- Closes the back of a servo motor against dust and splashing water (IP54).
- A fitter takes it off with hand tools to reach the position sensor, perhaps after years.
- Datum: the housing's rear face on the axis; z to the rear, y up, mm.
- Housing: 100 square, with 17.5 square hollows at its corners, root radius 7. Keys for the mounting screws pass there, so they stay open.
- Its bore is 88 H7. Inside, a fixed flange ends at z = -4.5; four screw heads on it reach z = -0.5 within 81 diameter.
- Four M4 threads, 8.5 deep, at (±22, ±44); screws M4 x 10, heads 7 across and 4 high, which may not stand out.
- Behind the face, within 80 diameter, the turning shaft reaches z = 2.5 and loose leads reach z = 3.3.
- No load but handling. 1,500 a year.

The leads inside set the depth. I hollow the cover 4.5 mm deep over 83 mm diameter, which clears them by 1.2 mm, and leave a 2.5 mm wall. That makes it 7 mm thick, milled from 6061 plate to the housing's outline and turned inside.

A spigot 4 mm long centres it in the bore and stops 0.5 mm short of the flange inside. Its groove leaves 1.15 mm up to the bore for an O-ring of 1.5 mm cord, which is squeezed by 23 %. The fit is loose, 0.05 mm, since the cover only seals.

The screw heads lie in counterbores 4.2 mm deep. The 2.8 mm below them leaves 7.2 mm of screw in the thread.

An old O-ring sticks. Two notches in the lower edge, 8 mm wide and 1.5 mm high, take a screwdriver; they go 3 mm in and stay clear of the seal.

The part in CadQuery (millimetres):

```python
"""Rear cover. Origin: the middle of the face that seats on the housing."""

import cadquery as cq

EDGE = 0.5  # broken edges and lead-ins
COVER_PLAY = 0.05
CLEARANCE = {4: 4.5, 5: 5.5}
GROOVE_W = 2.1
GROOVE_DEEP = 1.15
SIDE = 100
COVER_T = 7
HOLLOW, HOLLOW_R, EDGE_R = 17.5, 7, 1  # the four corner hollows, for the mounting bolts
BORE_D = 88
SPIGOT_ID = 83
REAR_SPIGOT = 4
SCREW_M = 4
COVER_X = 22
COVER_UP = 44
COVER_BORE = 7.5
COVER_SINK = 4.2
COVER_WALL = 2.5
PRY_X, PRY_W, PRY_H, PRY_DEEP, PRY_R = 11, 8, 1.5, 3, 2.5  # two notches in the cover's underside take a screwdriver


def corners(x, y):
    return [(x, y), (-x, y), (-x, -y), (x, -y)]


COVER_SCREWS = corners(COVER_X, COVER_UP)


def on_side(edge):
    """True for an upright edge on the outer square."""
    c = edge.Center()
    return max(abs(c.x), abs(c.y)) > SIDE / 2 - 0.01


def seal_groove(d, z):
    """The ring that cuts an O-ring groove in a spigot that fits a bore d; z is its middle."""
    return (
        cq.Workplane("XY", origin=(0, 0, z - GROOVE_W / 2))
        .circle(d / 2)
        .circle(d / 2 - GROOVE_DEEP)
        .extrude(GROOVE_W)
    )


def body(height):
    """The square with its four corner hollows, common to housing and cover."""
    return (
        cq.Workplane("XY")
        .rect(SIDE, SIDE)
        .extrude(height)
        .pushPoints(corners(SIDE / 2, SIDE / 2))
        .rect(2 * HOLLOW, 2 * HOLLOW)
        .cutBlind(height)
        .edges("|Z")
        .filter(lambda e: not on_side(e))
        .fillet(HOLLOW_R)
        .edges("|Z")
        .filter(on_side)
        .fillet(EDGE_R)
    )


SPIGOT_R = (BORE_D - COVER_PLAY) / 2
COVER_SPIGOT = [
    (SPIGOT_ID / 2, 0),
    (SPIGOT_ID / 2, -REAR_SPIGOT),
    (SPIGOT_R - 0.3, -REAR_SPIGOT),
    (SPIGOT_R, -REAR_SPIGOT + 0.3),
    (SPIGOT_R, 0),
]
COVER_SEAL_Z = -REAR_SPIGOT / 2

cover = (
    body(COVER_T)
    .faces("|Z")
    .edges()
    .chamfer(EDGE)
    .cut(cq.Workplane("XY").circle(SPIGOT_ID / 2).extrude(COVER_T - COVER_WALL))
)

spigot = cq.Workplane("XZ").polyline(COVER_SPIGOT).close().revolve(360, (0, 0), (0, 1))
cover = cover.union(spigot).cut(seal_groove(BORE_D, COVER_SEAL_Z))

cover = (
    cover.copyWorkplane(cq.Workplane("XY", origin=(0, 0, COVER_T)))
    .pushPoints(COVER_SCREWS)
    .cboreHole(CLEARANCE[SCREW_M], COVER_BORE, COVER_SINK)
)

# pry notches
notches = (
    cq.Workplane("XY")
    .pushPoints([(-PRY_X, -SIDE / 2), (PRY_X, -SIDE / 2)])
    .rect(PRY_W, 2 * PRY_DEEP)
    .extrude(PRY_H)
    .edges("|Z")
    .fillet(PRY_R)
)

result = cover.cut(notches)
```
